Where a wheel motor's lead enters, this part must keep splashed water out (IP54) and stay put when someone tugs the cable. In the bore, measured from the step it rests on, a groove of 15.8 mm runs from 0 to 2 mm, a seat of 14.6 mm follows to 3.7 mm, and a cone opens to 16 mm at 5.1 mm; a cable notch with milled edges begins at 5.5 mm, and the way below the step is 14 mm wide. Four cores pass through, two of 1.5 mm at 0.85 mm either side of the axis and two of 0.9 mm at 1.1 mm either side, square to the first pair; robots wash floors with detergent, and 20,000 are needed a year.

The seal has to pass the notch's sharp edges unharmed and still end up tight. At 15.9 mm it slides freely down the 16 mm bore, and the cone then squeezes it by 1.3 mm into its seat. Its lower edge springs out into the groove, which holds it against a pull.

I mould it in NBR, which takes water, grease and detergent. Thickness is 4.5 mm, and both rims are bevelled by 0.8 mm to start it into the cone.

One shared hole would leave gaps between round cores. Each core therefore has its own hole, 0.2 mm undersize, through a floor 1.6 mm thick. Above the floor a single hole of 3.2 mm opens to 5.4 mm at the mouth, so the cores can be threaded and sealant added. The webs between the small holes are only about 0.4 mm, so threading needs care.

The model, in FreeCAD:

```python
"""Cable seal."""

import math
import FreeCAD as App
import Part
from FreeCAD import Vector

NOTCH_ANGLE = 270
LEAD_ANGLE = NOTCH_ANGLE
SEAL_T, SEAL_SEAT_D, SEAL_SQUEEZE = 4.5, 14.6, 1.3
SEAL_HOLE, SEAL_MOUTH_D, SEAL_EDGE = 3.2, 5.4, 0.8
SEAL_FLOOR, CORE_GRIP = 1.6, 0.2  # each core has a tight hole of its own
CORES = {
    "+24V": (1.5, "black plastic", (0.85, 0), 1.5, (1, -1)),
    "A": (0.9, "dark grey plastic", (0, 1.1), 0.5, (-1, -1)),
    "B": (0.9, "dark grey plastic", (0, -1.1), -0.5, (-1, 1)),
    "GND": (1.5, "black plastic", (-0.85, 0), -1.5, (1, 1)),
}


def polar(radius, angle, across=0):
    """x and y of a point on the ray at that angle, or so far to its left."""
    c, s = math.cos(math.radians(angle)), math.sin(math.radians(angle))
    return radius * c - across * s, radius * s + across * c


outer = SEAL_SEAT_D + SEAL_SQUEEZE
seal = Part.makeCylinder(outer / 2, SEAL_T)
rims = [e for e in seal.Edges if isinstance(e.Curve, Part.Circle)]
seal = seal.makeChamfer(SEAL_EDGE, rims)

mouth_depth = (SEAL_MOUTH_D - SEAL_HOLE) / 2
mouth_z = SEAL_T - mouth_depth
hole = Part.makeCylinder(SEAL_HOLE / 2, mouth_z - SEAL_FLOOR, Vector(0, 0, SEAL_FLOOR))
mouth = Part.makeCone(SEAL_HOLE / 2, SEAL_MOUTH_D / 2, mouth_depth, Vector(0, 0, mouth_z))
seal = seal.cut(hole.fuse(mouth))

for d, _, (across, along), *_ in CORES.values():
    x, y = polar(along, LEAD_ANGLE, across)
    seal = seal.cut(Part.makeCylinder((d - CORE_GRIP) / 2, SEAL_FLOOR, Vector(x, y, 0)))

result = seal.removeSplitter()
Part.show(result)
```
